- Back and both sides of a control cabinet on a welding turntable; separate roof, floor and door close it.
- Datum: middle of the back's outer face; x right, seen from the door; z up; depth toward the door.
- Hangs on four M8 bosses, 220 x 320 apart.
- Mounting plate 296 x 360, about 7 kg with devices, enters from the front. Its four M6 studs sit on 272 x 336, centred at z 15.
- Right side, z -177: M16 cable glands at depths 48 and 98. Sockets of 20 mm shell at depths 148 and 200, each with four M3 screws on a 25 square.
- Right side, depth 251.5: M4 hinge screws at z ±127 and ±157, for a 3 kg door.
- The door closes on a foam gasket round the front opening. The cam of its lock hooks 9 behind the left lip, at z -20.
- Room: z -235 to 250, but only to 216 over the first 20 of depth, where the turntable's grease pan overhangs; depth 280. Two lifting bars of 40 pass beside the cabinet at x ±200, z 90.
- Spatter and dust. 60 a year.

One 2 mm DC01 sheet makes back, sides and front lips with four bends. Of the box's walls, only roof and floor are left to weld. Most holes are laser cut while the sheet is flat; those for the hinge nuts lie close to a bend and are drilled after it.

The shell is 346 wide, 430 high and 260 deep. That leaves 7 mm to each lifting bar, but only 1 mm under the grease pan, which welding error in the frame can use up: weld the upper bosses on by a gauge, their middles 56 below the pan's underside, and bolt the shell up as low as its boss holes allow, which then makes that up to 2. The lips turn in by 18. They stiffen the free edges, give the gasket a face, and leave an opening of 310, so the 296 mounting plate goes in with 7 mm each side.

The boss holes are 10 for M8 bolts, which takes up welding error in the frame. Studs and hinge nuts are self-clinching, in holes of 6 and 5.4: the hinge screws then need no hand behind the lip. Glands get 16.5 holes and sockets 20, low on the right side so that cables leave near the floor.

The model, in build123d:

```python
"""Cabinet shell. Back and sides in one sheet, about the middle of the back."""

from build123d import *

FRAME_W = 620
BOSS_PITCH = (220, 320)
BOSS_L = 20
CAB_W, CAB_H, CAB_D, CAB_Z, CAB_LIP = 346, 430, 260, 255, 18
DOOR_GAP = 3
CAB_T = 2
CAB_BACK = -FRAME_W / 2 - BOSS_L
HINGE_Y = CAB_BACK - CAB_D - DOOR_GAP / 2
HINGE_PITCH, HINGE_HOLES = 284, (20, 30)
ENTRY_Z, MOTOR_ENTRY, MAINS_ENTRY, PEDAL_ENTRY, PENDANT_ENTRY = 78, -378, -428, -478, -530
SOCKET_HOLES = 25
GLAND_HOLE = 16.5
SOCKET_BORE = 20
BOSS_HOLE = 10
PANEL_Z = 270
PANEL_STUDS = (272, 336)
CLEAR = {3: 3.4, 4: 4.5, 5: 5.5, 6: 6.6, 8: 9, 10: 11, 12: 13.5, 16: 17.5}
CLINCH = {3: (4.2, 6.3, 1.5), 4: (5.4, 7.9, 2)}
X, Y, Z = Vector(1, 0, 0), Vector(0, 1, 0), Vector(0, 0, 1)
ORIGIN = (0, 0, 0)
ADD = Mode.ADD
CUT = Mode.SUBTRACT
STANDING = (Align.CENTER, Align.CENTER, Align.MIN)


def at(point, along=Z, x=None):
    """A place whose z axis points along the given way."""
    return Location(Plane(origin=point, z_dir=along, x_dir=x))


def corners(width, height, z=0, centre=(0, 0)):
    return [(centre[0] + a * width / 2, centre[1] + b * height / 2, z) for a in (-1, 1) for b in (-1, 1)]


def both(size):
    return (-size / 2, size / 2)


def rod(diameter, length, places=(ORIGIN,), along=Z, mode=ADD):
    with Locations(*[at(p, along) for p in places]):
        Cylinder(diameter / 2, length, align=STANDING, mode=mode)


def drill(diameter, depth, places=(ORIGIN,), along=Z):
    rod(diameter, depth, places, along, CUT)


def folded(points, thickness, plane, radius=None):
    """The section of a bent sheet whose outside runs through the points, with the metal on its left."""
    radius = radius or thickness
    outside = [Vector(*p) for p in points]
    runs = [(b - a).normalized() for a, b in zip(outside, outside[1:])]
    lefts = [Z.cross(run) for run in runs]
    shifts = [lefts[0], *((a + b) / (1 + a.dot(b)) for a, b in zip(lefts, lefts[1:])), lefts[-1]]
    inside = [p + shift * thickness for p, shift in zip(outside, shifts)]
    with BuildSketch(plane) as sketch:
        Polygon(*[(p.X, p.Y) for p in outside + inside[::-1]], align=None)
        for k in range(1, len(points) - 1):
            wide, tight = (outside[k], inside[k]) if runs[k - 1].cross(runs[k]).Z > 0 else (inside[k], outside[k])
            fillet(sketch.vertices().sort_by_distance(tight)[0], radius)
            fillet(sketch.vertices().sort_by_distance(wide)[0], radius + thickness)
    return sketch.sketch


HINGE_ZS = both(HINGE_PITCH)
HINGE_SCREW_ZS = [z + dz for z in HINGE_ZS for dz in both(HINGE_HOLES[1])]
SHELL_HOLES = [(CAB_W / 2, HINGE_Y + HINGE_HOLES[0] / 2 - CAB_BACK, z) for z in HINGE_SCREW_ZS]
SOCKET_SCREWS = [(y, z) for entry in (PEDAL_ENTRY, PENDANT_ENTRY) for y, z, _ in corners(SOCKET_HOLES, SOCKET_HOLES, centre=(entry, ENTRY_Z))]

x = CAB_W / 2
side = lambda places: [(x, y - CAB_BACK, z - CAB_Z) for y, z in places]
with BuildPart() as shell:
    extrude(folded([(x - CAB_LIP, -CAB_D), (x, -CAB_D), (x, 0), (-x, 0), (-x, -CAB_D), (CAB_LIP - x, -CAB_D)], CAB_T, Plane.XY), CAB_H / 2, both=True)
    drill(BOSS_HOLE, CAB_T, [(u, 0, v) for u, v, _ in corners(*BOSS_PITCH)], -Y)
    drill(6, CAB_T, [(u, 0, v) for u, v, _ in corners(*PANEL_STUDS, centre=(0, PANEL_Z - CAB_Z))], -Y)
    drill(GLAND_HOLE, CAB_T, side([(MOTOR_ENTRY, ENTRY_Z), (MAINS_ENTRY, ENTRY_Z)]), -X)
    drill(SOCKET_BORE, CAB_T, side([(PEDAL_ENTRY, ENTRY_Z), (PENDANT_ENTRY, ENTRY_Z)]), -X)
    drill(CLEAR[3], CAB_T, side(SOCKET_SCREWS), -X)
    drill(CLINCH[4][0], CAB_T, SHELL_HOLES, -X)

result = shell.part
```
